This is the main frame of a small bench hand plane: it slides on the wood and carries everything else. Datum: underside z = 0, middle plane y = 0, x forward.

- Blade: 30 mm wide, at 45 degrees, edge at x = 85.5. The gap ahead of it must run from 0.6 or less to 1.5 mm or more.
- Blade carrier: flanks 28.95 mm apart, standing at z = 10 (x 53 to 67) and z = 3 (x 71 to 77). It slides 0.7 mm each way, square. Two M4 screws at x = 59.5, y = ±8.5 reach down to z = 4.8.
- Rear handle: M4 rod entering at x = -6, z = 11, leaning 12 degrees forward; 9.5 mm socket at x = -7; 4.5 mm socket at x = 16, up to z = 6.
- Front handle: 15 mm foot at z = 5.5, x = 115.5; upright M4 rod from z = 11; 9.5 mm socket.
- Loads: 100 N push; 60 N down in front with the toe unsupported.
- At most 165 x 45 mm, rustproof, 500 a year.

The body must be rustproof, stiff at the blade opening and affordable at 500 a year. I sand cast it in phosphor bronze, machine the sole, outline, seats, mouth, bosses and peg, and leave the rest of the inside as cast.

The mouth is 31.4 mm wide in a 38 mm sole, which leaves 3.3 mm at each side. Cheeks rising to 27.5 mm carry the bending past it. They are 3.2 mm thick at the floor and 2.6 mm at the top, from 1.5 degrees of draft.

The mouth's front edge is at x = 86.6, so 0.7 mm of slide gives gaps of 0.44 to 1.84 mm. Its lip is about 1 mm thick and slopes away at 45 degrees to let shavings out. Shoulders 29 mm apart beside both seats keep the carrier square.

Bosses 9 mm across give the handle rods 7.3 mm of thread in a 3 mm sole. A 4 mm peg stops the rear handle from twisting. The carrier's screw holes are blind and leave 1 mm of metal under the drill point.

The model, in FreeCAD:

```python
"""Body."""

from math import radians, tan

import FreeCAD as App
import Part
from FreeCAD import Vector

WIDTH, SOLE, SIDE, HEEL, TOE, TAIL, TAIL_W = 38, 3, 125.5, -6.5, 129.5, -16.5, 17.5
CHEEK = [(4, 6.7), (12, 7.6), (22, 9.3), (31, 11.5), (41, 15), (47.5, 18.2), (56, 23.7), (62, 26.4), (69, 27.5),
         (78.5, 25.5), (89, 19.5), (99, 13.9), (105, 11.5), (113, 9.2), (121, 7.4)]
CHANNEL, CHEEK_EDGE, RIB_X, RIB_Z, RIB_T, PAD_D = 31.4, 0.8, 95.5, 11, 3.5, 21
DRAFT, FILLET, STOCK = 1.5, 1.5, 1.5  # of the castings
SEAT_X, SEAT_Z, TOE_SEAT_X, TOE_SEAT_R = (53.5, 64.5), 10, (66, 81), 3  # the frog bears on a raised seat and on the sole behind the mouth
WAY_W = 29
MOUTH, MOUTH_W, MOUTH_LIP = (79, 86.6), 31.4, 1  # square-cornered
BOSS_X = -7
BOSS_D = 9
BOSS_Z = 11
PEG_X, PEG_D, PEG_Z = 16, 4, 5.5  # keeps the tote from twisting
M4 = 4
M4_PITCH = 0.7
M4_TAPPED = 7.3
M4_DRILLED = 8.4
SCREW_X = 59.5
SCREW_Y = 8.5
TOTE_X = -6
TOTE_LEAN = 12
KNOB_X = 115.5
KNOB_Z = 5.5
TOTE_AXIS = App.Placement(Vector(TOTE_X, 0, BOSS_Z), App.Rotation(Vector(0, 1, 0), TOTE_LEAN))
KNOB_AXIS = App.Placement(Vector(KNOB_X, 0, BOSS_Z), App.Rotation())


def edges_along(shape, axis):
    """The straight edges of shape that run parallel to axis."""
    return [e for e in shape.Edges if isinstance(e.Curve, Part.Line) and abs(e.Curve.Direction.dot(axis)) > 0.9999]


def tangent_arc(start, tangent, end):
    """An arc from start to end that leaves start along tangent."""
    chord = end - start
    along = Vector(chord).normalize()
    leave = Vector(tangent).normalize()
    middle = start + (along + leave) * (chord.Length / 2 / (1 + along.dot(leave)))
    return Part.Arc(start, middle, end).toShape()


def tapped(place, d, pitch, depth, drilled):
    """A blind tapped hole, down from place."""
    core = (d - pitch) / 2
    tip = core * tan(radians(20))
    hole = Part.makeCylinder(d / 2, depth + 1, Vector(0, 0, -depth)).multiFuse([
        Part.makeCylinder(core, drilled, Vector(0, 0, -drilled)),
        Part.makeCone(0, core, tip, Vector(0, 0, -drilled - tip)),
    ])
    hole.Placement = place
    return hole


def sole_plan(height):
    w = WIDTH / 2
    outline = Part.Wire([
        Part.Arc(Vector(0, w, 0), Vector(HEEL, 0, 0), Vector(0, -w, 0)).toShape(),
        Part.LineSegment(Vector(0, -w, 0), Vector(SIDE, -w, 0)).toShape(),
        Part.Arc(Vector(SIDE, -w, 0), Vector(TOE, 0, 0), Vector(SIDE, w, 0)).toShape(),
        Part.LineSegment(Vector(SIDE, w, 0), Vector(0, w, 0)).toShape(),
    ])
    r = TAIL_W / 2
    tail = Part.Wire([
        Part.Arc(Vector(TAIL + r, r, 0), Vector(TAIL, 0, 0), Vector(TAIL + r, -r, 0)).toShape(),
        Part.LineSegment(Vector(TAIL + r, -r, 0), Vector(TAIL + TAIL_W, -r, 0)).toShape(),
        Part.LineSegment(Vector(TAIL + TAIL_W, -r, 0), Vector(TAIL + TAIL_W, r, 0)).toShape(),
        Part.LineSegment(Vector(TAIL + TAIL_W, r, 0), Vector(TAIL + r, r, 0)).toShape(),
    ])
    up = Vector(0, 0, height)
    plan = Part.Face(outline).extrude(up).fuse(Part.Face(tail).extrude(up)).removeSplitter()
    corners = [e for e in edges_along(plan, Vector(0, 0, 1))
               if abs(abs(e.CenterOfMass.y) - r) < 0.01 and e.CenterOfMass.x > HEEL]
    return plan.makeFillet(2, corners)


def cheek_side():
    points = [Vector(x, 0, z) for x, z in CHEEK]
    heel, toe = Vector(0, 0, SOLE), Vector(SIDE, 0, SOLE)
    curve = Part.BSplineCurve()
    curve.interpolate(points)
    hump = curve.toShape()
    return Part.Wire([
        hump,
        tangent_arc(points[-1], hump.tangentAt(hump.LastParameter), toe),
        Part.LineSegment(toe, heel).toShape(),
        tangent_arc(points[0], hump.tangentAt(hump.FirstParameter) * -1, heel),
    ])


def body_casting(width):
    """Sole, cheeks, frog seats, throat, rib and knob pad, before the outline is cut."""
    top, low, lean = SEAT_Z + STOCK, SOLE + STOCK, tan(radians(DRAFT))
    side = Part.Face(cheek_side()).translated(Vector(0, -width / 2, 0))
    casting = side.extrude(Vector(0, width, 0))
    casting = casting.makeFillet(CHEEK_EDGE, [e for e in casting.Edges if not isinstance(e.Curve, Part.Line)])
    casting = casting.fuse(Part.makeBox(SIDE + 50, width, SOLE + STOCK, Vector(-25, -width / 2, -STOCK)))

    ramp = MOUTH[0] - 0.5
    profile = [(-30, SOLE), (SEAT_X[0] - 0.5, SOLE), (SEAT_X[0], top), (SEAT_X[1], top), (SEAT_X[1] + 0.5, low),
               (ramp - low + MOUTH_LIP, low), (ramp, MOUTH_LIP), (MOUTH[1], MOUTH_LIP), (MOUTH[1] + SOLE - MOUTH_LIP, SOLE),
               (RIB_X - RIB_T / 2 - 0.5, SOLE), (RIB_X - RIB_T / 2, RIB_Z), (RIB_X + RIB_T / 2, RIB_Z), (RIB_X + RIB_T / 2 + 0.5, SOLE),
               (140, SOLE), (140, 40), (-30, 40), (-30, SOLE)]
    floor = Part.Face(Part.makePolygon([Vector(x, -WIDTH, z) for x, z in profile])).extrude(Vector(0, 2 * WIDTH, 0))
    floor = floor.makeFillet(
        FILLET + 0.2, [e for e in edges_along(floor, Vector(0, 1, 0)) if 0 < e.CenterOfMass.x < SIDE]
    )
    section = [(-CHANNEL / 2, 0), (CHANNEL / 2, 0), (CHANNEL / 2 + 41 * lean, 41), (-CHANNEL / 2 - 41 * lean, 41),
               (-CHANNEL / 2, 0)]
    channel = Part.Face(Part.makePolygon([Vector(-30, y, z) for y, z in section])).extrude(Vector(170, 0, 0))
    inside = floor.common(channel)
    inside = inside.makeFillet(
        FILLET, [e for e in inside.Edges if abs(e.CenterOfMass.y) > 1 and e.CenterOfMass.z < top + 1]
    )
    pad = Part.makeCone(PAD_D / 2, PAD_D / 2 - KNOB_Z + SOLE, KNOB_Z - SOLE, Vector(KNOB_X, 0, SOLE))
    return casting.cut(inside).fuse(pad).removeSplitter()


body = body_casting(WIDTH).common(sole_plan(30))
body = body.cut(Part.makeBox(25, WAY_W, 20, Vector(SEAT_X[0] - 5, -WAY_W / 2, SEAT_Z)))
toe_seat = Part.makeBox(TOE_SEAT_X[1] - TOE_SEAT_X[0], WAY_W, SEAT_Z, Vector(TOE_SEAT_X[0], -WAY_W / 2, SOLE))
body = body.cut(toe_seat.makeFillet(TOE_SEAT_R, edges_along(toe_seat, Vector(0, 0, 1))))
body = body.cut(Part.makeBox(MOUTH[1] - MOUTH[0], MOUTH_W, SEAT_Z, Vector(MOUTH[0], -MOUTH_W / 2, 0)))
for x in (BOSS_X, KNOB_X):
    body = body.fuse(Part.makeCylinder(BOSS_D / 2, BOSS_Z - SOLE, Vector(x, 0, SOLE)))
body = body.fuse(Part.makeCylinder(PEG_D / 2, PEG_Z - SOLE, Vector(PEG_X, 0, SOLE)))
screws = [App.Placement(Vector(SCREW_X, y, SEAT_Z), App.Rotation()) for y in (-SCREW_Y, SCREW_Y)]
for place in (TOTE_AXIS, KNOB_AXIS, *screws):
    body = body.cut(tapped(place, M4, M4_PITCH, M4_TAPPED, M4_DRILLED))

result = body.removeSplitter()
Part.show(result)
```
